Design the cover over the upper contact of an outdoor fuse cutout. It keeps rain and ice off and backs the contact's spring. Positions are from the M10 clamping bolt and the cover's underside.

- **Spring:** axis 111.5 mm ahead, 12 mm across, 26 mm long as fitted. It pushes up with 96 N, and 127 N while the fuse cap snaps in. A 5 mm rivet on its axis slides up through the cover and rocks slightly.
- **Cap:** 29 mm across, below the spring.
- **Contact leaf:** 30 mm wide, clamped against the underside.
- **Strap:** 36 mm wide, 8 to 13 mm below. The cover must keep it from turning.
- **Bracket:** lies on top, 30 mm wide, and ends 43.5 mm ahead. The bolt's 10 mm square neck reaches 1 mm below it.
- **Porcelain:** its axis is 57.5 mm behind the bolt. Its radius here is 37 mm, and firing may add 3%.

Yearly number: 30,000.

A flat plate would be too weak here. Beyond the bracket the spring has a lever of 111.5 - 43.5 = 68 mm, so 127 N gives 8.6 N·m. On a flat 41 x 2 mm sheet (27 mm³) that is about 316 MPa, above the yield of DC01. Folding both sides down 28.5 mm makes a channel of about 800 mm³, and the stress falls to roughly 11 MPa.

The same flanges do two more jobs. They shield the spring over its full length, and they stand 37 mm apart inside, so the 36 mm strap cannot turn.

The hood is 156.5 mm long and reaches 8.5 mm past the cap's front edge. An arc of 38.5 mm radius in the rear edge clears porcelain that may grow to 38.1 mm. The rivet hole is 6 mm, so that the 5 mm rivet can rock. The bolt hole is an 11 mm square for the bolt's neck.

At 30,000 a year a progressive die pierces, notches and folds it from one thickness of mild steel. Hot-dip zinc follows.

The model, in CadQuery:

```python
"""Hood. The origin is on the clamping bolt's axis at the top face, so the underside is at z = -2; x points ahead."""

import cadquery as cq

TUBE_X = 169
BOLT_X = 57.5  # clamping bolt, from the porcelain's axis
SQUARE_HOLE = 11
HOOD_T, HOOD_R, HOOD_W, HOOD_H = 2, 3, 41, 28.5
HOOD_REAR, HOOD_FRONT, HOOD_RELIEF_R = -22, 134.5, 38.5  # ends from the clamping bolt, radius about the porcelain's axis
HOOD_SIDE = [(HOOD_REAR, -14), (-12, -HOOD_H), (122, -HOOD_H), (HOOD_FRONT, -19)]
HOOD_CORNER = 4
SOCKET_X = TUBE_X - BOLT_X
GUIDE_HOLE = 6

side = (
    cq.Workplane("XZ")
    .polyline([(HOOD_REAR, 0), *HOOD_SIDE, (HOOD_FRONT, 0)])
    .close()
    .extrude(HOOD_W / 2, both=True)
    .edges("|Y and (not >Z)")
    .fillet(HOOD_CORNER)
)

openings = (
    cq.Workplane("XY")
    .rect(SQUARE_HOLE, SQUARE_HOLE)
    .moveTo(SOCKET_X, 0)
    .circle(GUIDE_HOLE / 2)
    .moveTo(-BOLT_X, 0)
    .circle(HOOD_RELIEF_R)  # clears the porcelain
    .extrude(-HOOD_T)
)

hood = (
    cq.Workplane("YZ", origin=(HOOD_REAR, 0, -HOOD_H))
    .rect(HOOD_W, 2 * HOOD_H)
    .extrude(HOOD_FRONT - HOOD_REAR)
    .edges("|X")
    .fillet(HOOD_R + HOOD_T)
    .faces("<X or >X")
    .shell(-HOOD_T)
    .intersect(side)
    .cut(openings)
)

result = hood
```
